This is the last bending link of a robot arm. It swings in a fork 79 mm wide and holds the right-angle gears that turn the tool.

All positions are from the crossing of swing axis and tool axis. On one side a driving axle meets it at 38 mm: 10 mm pilot, four M5 and, between them, four 6 mm dowels on a 21 mm circle, reaching 13.5 mm in. On the other side enters a cross shaft, with a 65 mm bearing from 29.5 to 36.5 mm and a 14 mm needle cup from 9 to 19 mm beyond the crossing. In front, a 60 x 10 mm roller bearing lies from 56 to 66 mm, held by a 76 mm retainer on eight M3 (67 mm circle). Both gears are 55.5 mm across and need grease.

Swing torque peaks at 120 N m; the payload is 25 kg, 200 mm out. 300 a year.

Two crossing cylinders give the form: a 78 mm barrel on the swing axis, 76 mm wide, and a 75 mm nose reaching 68 mm forward. The barrel runs with 1.5 mm to each side of the fork.

Inside is an L-shaped hollow, which one sand core makes. A356 keeps this far end of the arm light, and casting saves boring the hollow from solid. Faces and gear rooms have 2 to 3 mm to machine.

The gear rooms are 61 mm and 56.5 mm across. A 55.5 mm gear passes through the front seat already set on its spindle, to be screwed tight from the front, and the steps left at 65 and 60 mm locate the bearings. Round the front seat 7.5 mm of wall remains for the M3 threads.

On the driven side, 120 N m loads each dowel with 2.9 kN, or 35 MPa on its hole. Two opposite M6 ports let grease in and out.

The part in build123d (millimetres):

```python
"""Wrist housing."""

import math
from collections import namedtuple
from functools import cache
from build123d import *

CENTRE = (0, 0)
STOCK = 3  # on cast faces that are machined
DRAFT = 1.5
LEAD = 0.5  # lead-in chamfer of bores and spigots
TIGHT = 0.02  # N7 seats of bearings
PIN_PLAY = 0.02
CUP = 0.03  # R6 seats of drawn cups in aluminium; their journals are ground to h5
PITCH = {3: 0.5, 4: 0.7, 5: 0.8, 6: 1, 8: 1.25, 10: 1.5, 12: 1.75, 16: 2, 20: 2.5}
TAP_DRILL = {3: 2.5, 4: 3.3, 5: 4.2, 6: 5, 8: 6.8, 10: 8.5, 12: 10.2, 16: 14, 20: 17.5}
DRILL_POINT, JIG_DRILL_POINT = 140, 118
MARK_D, MARK_DEPTH = 3, 1.5  # witness marks: two dimples that face each other across each joint at its zero


def polar(r, angle, centre=CENTRE):
    return (centre[0] + r * math.cos(math.radians(angle)), centre[1] + r * math.sin(math.radians(angle)))


def circle(d, angles, centre=CENTRE, first=0):
    """Places on a bolt circle: so many, evenly spaced, or at the angles listed."""
    angles = [360 * k / angles for k in range(angles)] if isinstance(angles, int) else angles
    return tuple(polar(d / 2, first + angle, centre) for angle in angles)


def both(value):
    return (-value, value)


def disc(d, centre=CENTRE):
    return [(*centre, d / 2)]


def oblong(a0, a1, b0, b1, r):
    return [(a1 - r, b0 + r, r), (a1 - r, b1 - r, r), (a0 + r, b1 - r, r), (a0 + r, b0 + r, r)]


MITRE_D = 55.5
MITRE_SEAT = 29.5
Ring = namedtuple("Ring", "bore d width")
CROSS_BEARING, CROSS_NEEDLES = Ring(50, 65, 7), Ring(10, 14, 10)
J6_BEARING = Ring(35, 60, 10)
AXLE_Y = 35
CROSS_NEEDLES_Y = 9
AXLE_PCD = 21
AXLE_PILOT = 10
AXLE_PIN = 6
AXLE_SCREWS, AXLE_DOWELS = circle(AXLE_PCD, 4), circle(AXLE_PCD, 4, first=45)
MITRE_PORT = (0, -8)
WRIST_Y = 38
WRIST_D = 78
WRIST_NOSE_D = 75
WRIST_X = 68
J6_BEARING_X = 66
RETAINER_SCREWS = circle(67, 8, first=22.5)


def spot(axis, level, a, b):
    """The point at that level along X, Y or Z; a and b are its other two coordinates, in order."""
    return Vector({"X": (level, a, b), "Y": (a, level, b), "Z": (a, b, level)}[axis[-1]])


def toward(way):
    return spot(way, -1 if way[0] == "-" else 1, 0, 0)


def seat(way, level, at=CENTRE, turn=0):
    """The place of a piece whose own z points that way."""
    return Plane(spot(way, level, *at), spot(way, 0, *polar(1, turn)), toward(way)).location


def seats(way, level, spots):
    return [seat(way, level, at) for at in spots]


def corners(discs, grow=0):
    """An outline is a band drawn anticlockwise round discs (a, b, radius). For each: centre, radius, and the angles where the band meets and leaves it."""
    pairs = zip(discs, [*discs[1:], discs[0]])
    normals = [math.atan2(q[1] - p[1], q[0] - p[0]) - math.acos((p[2] - q[2]) / math.dist(p[:2], q[:2])) for p, q in pairs]
    return [(d[:2], d[2] + grow, math.degrees(normals[k - 1]), math.degrees(normals[k - 1] + (normals[k] - normals[k - 1]) % math.tau)) for k, d in enumerate(discs)]


def outline(axis, level, discs, grow=0):
    """The sketch of that outline, square to the axis."""
    if len(discs) == 1:
        return Face(Wire.make_circle(discs[0][2] + grow, Plane(seat(axis, level, discs[0][:2]))))
    arcs = [[spot(axis, level, *polar(r, angle, centre)) for angle in (a, (a + b) / 2, b)] for centre, r, a, b in corners(discs, grow)]
    edges = []
    for arc, following in zip(arcs, [*arcs[1:], arcs[0]]):
        edges += [Edge.make_three_point_arc(*arc), Edge.make_line(arc[2], following[0])]
    return Face(Wire(edges))


def prism(axis, start, end, discs, grow=0, draft=0, edge=0):
    """The outline extruded from start to end, leaning in by the draft, its far edge rounded."""
    way = spot(axis, math.copysign(1, end - start), 0, 0)
    solid = Solid.extrude(outline(axis, start, discs, grow), way * abs(end - start))
    if draft:
        walls = [f for f in solid.faces() if abs(f.normal_at().dot(way)) < 0.5]
        solid = solid.draft(walls, Plane(spot(axis, start, 0, 0), z_dir=way), draft)
    return solid.fillet(edge, solid.faces().sort_by(Axis((0, 0, 0), way))[-1].edges()) if edge else solid


def rod(axis, start, end, d, at=CENTRE, **shape):
    return prism(axis, start, end, [(*at, d / 2)], **shape)


def polygon(axis, level, points):
    """A sketch through points (a, b); a third number rounds that corner."""
    face = Face(Wire.make_polygon([spot(axis, level, *p[:2]) for p in points]))
    for p in points:
        if len(p) > 2:
            face = face.fillet_2d(p[2], [face.vertices().sort_by_distance(spot(axis, level, *p[:2]))[0]])
    return face


def spun(points):
    """A section of (radius, z) revolved about z."""
    return Solid.revolve(polygon("Y", 0, points), 360, Axis.Z)


def cut(*bodies):
    add(list(bodies), mode=Mode.SUBTRACT)


def twin(axis, half, discs, **shape):
    """A prism drafted both ways from the parting at level 0."""
    return prism(axis, 0, half, discs, **shape) + prism(axis, 0, -half, discs, **shape)


Feature = namedtuple("Feature", "name kind way top floor size spots")


def outward(way):
    return -1 if way[0] == "-" else 1


def faced(name, way, level, discs, stock=2 * STOCK):
    return Feature(name, "face", way, level + outward(way) * stock, level, discs, [])


def bored(name, way, top, floor, d, *spots):
    """A seat with a lead-in: H7 at its full size, tighter where TIGHT or CUP is taken off."""
    return Feature(name, "bore", way, top, floor, d, spots or [CENTRE])


def sunk(name, way, top, floor, d, spots=(CENTRE,)):
    """A counterbore or a clearance bore, flat at the bottom."""
    return Feature(name, "sink", way, top, floor, d, spots)


def drilled(name, way, top, floor, d, spots):
    return Feature(name, "drill", way, top, floor, d, spots)


def reamed(name, way, top, floor, d, spots):
    return Feature(name, "ream", way, top, floor, d, spots)


def tapped(name, way, top, depth, m, spots):
    return Feature(name, "tap", way, top, top - outward(way) * depth, m, spots)


def pilot_hole(feature):
    """Diameter and depth of the hole that is drilled first."""
    depth = abs(feature.top - feature.floor)
    if feature.kind == "tap":
        return TAP_DRILL[feature.size], depth + 2 * PITCH[feature.size]
    return (round(feature.size - 0.2, 1), depth + 1) if feature.kind == "ream" else (feature.size, depth)


def tool_bodies(feature, point=DRILL_POINT):
    """What a feature takes away."""
    if feature.kind in ("face", "pocket"):
        return [prism(feature.way, feature.floor, feature.top, feature.size)]
    r, depth = feature.size / 2, abs(feature.top - feature.floor)
    section = [(0, 0), (r + LEAD, 0), (r, -LEAD), (r, -depth)] if feature.kind == "bore" else [(0, 0), (r, 0), (r, -depth)]
    if feature.kind in ("drill", "ream", "tap"):
        d, deep = pilot_hole(feature)
        section += [(d / 2, -depth), (d / 2, -deep)] * (deep > depth) + [(0, -deep - d / 2 / math.tan(math.radians(point / 2)))]
    else:
        section += [(0, -depth)]
    hole = spun(section)
    return [place * hole for place in seats(feature.way, feature.top, feature.spots)]


def machine(features):
    if features:
        cut(*[body for feature in features for body in tool_bodies(feature)])


def aimed(feature, places):
    """The same jig-drilled hole at each of these places, against its z."""
    cut(*[place * body for place in places for body in tool_bodies(feature, JIG_DRILL_POINT)])


MARK = drilled("witness mark", "+Z", 1, -MARK_DEPTH, MARK_D, [CENTRE])


@cache
def wrist_skin():
    with BuildPart() as wrist:
        add([rod("Y", *both(WRIST_Y + 5), WRIST_D), rod("X", 0, WRIST_X + 5, WRIST_NOSE_D)])
        add(twin("Z", WRIST_D, oblong(-WRIST_D, WRIST_X + STOCK, *both(WRIST_Y + STOCK), 3), draft=DRAFT), mode=Mode.INTERSECT)
    return wrist.part


GEAR_ROOM, SPINDLE_ROOM = CROSS_BEARING.d - 4, MITRE_D + 1


def wrist_room():
    return rod("Y", -WRIST_Y - STOCK, 6, GEAR_ROOM - 2 * STOCK, edge=3) + rod("X", WRIST_X + STOCK, 19, SPINDLE_ROOM - 2 * STOCK, edge=3)


WRIST_HOUSING_FEATURES = [
    faced("J6 side", "-Y", -WRIST_Y, disc(WRIST_D + 2)),
    bored("cross shaft bearing seat", "-Y", -WRIST_Y, -MITRE_SEAT, CROSS_BEARING.d - TIGHT),
    sunk("gear room", "-Y", -MITRE_SEAT, CROSS_NEEDLES_Y, GEAR_ROOM),
    bored("needle bearing seat", "-Y", CROSS_NEEDLES_Y, CROSS_NEEDLES_Y + CROSS_NEEDLES.width, CROSS_NEEDLES.d - CUP),
    faced("J5 side", "+Y", WRIST_Y, disc(WRIST_D + 2)),
    bored("axle pilot", "+Y", WRIST_Y, AXLE_Y - 0.5, AXLE_PILOT),
    tapped("axle screws", "+Y", WRIST_Y, 15, 5, AXLE_SCREWS),
    reamed("axle dowels", "+Y", WRIST_Y, WRIST_Y - 14, AXLE_PIN + PIN_PLAY, AXLE_DOWELS),
    faced("front", "+X", WRIST_X, disc(WRIST_D)),
    bored("roller bearing seat", "+X", WRIST_X, J6_BEARING_X - J6_BEARING.width, J6_BEARING.d - TIGHT),
    sunk("spindle room", "+X", J6_BEARING_X - J6_BEARING.width, 16, SPINDLE_ROOM),
    tapped("retainer screws", "+X", WRIST_X, 10, 3, RETAINER_SCREWS),
    *[tapped("grease ports", way, outward(way) * WRIST_D / 2, 14, 6, [MITRE_PORT]) for way in ("+Z", "-Z")],
]
WRIST_MARKS = [seat("+Z", WRIST_D / 2, (0, WRIST_Y - 4))]

with BuildPart() as wrist:
    add(wrist_skin())
    cut(wrist_room())
    machine(WRIST_HOUSING_FEATURES)
    aimed(MARK, WRIST_MARKS)

result = wrist.part
```
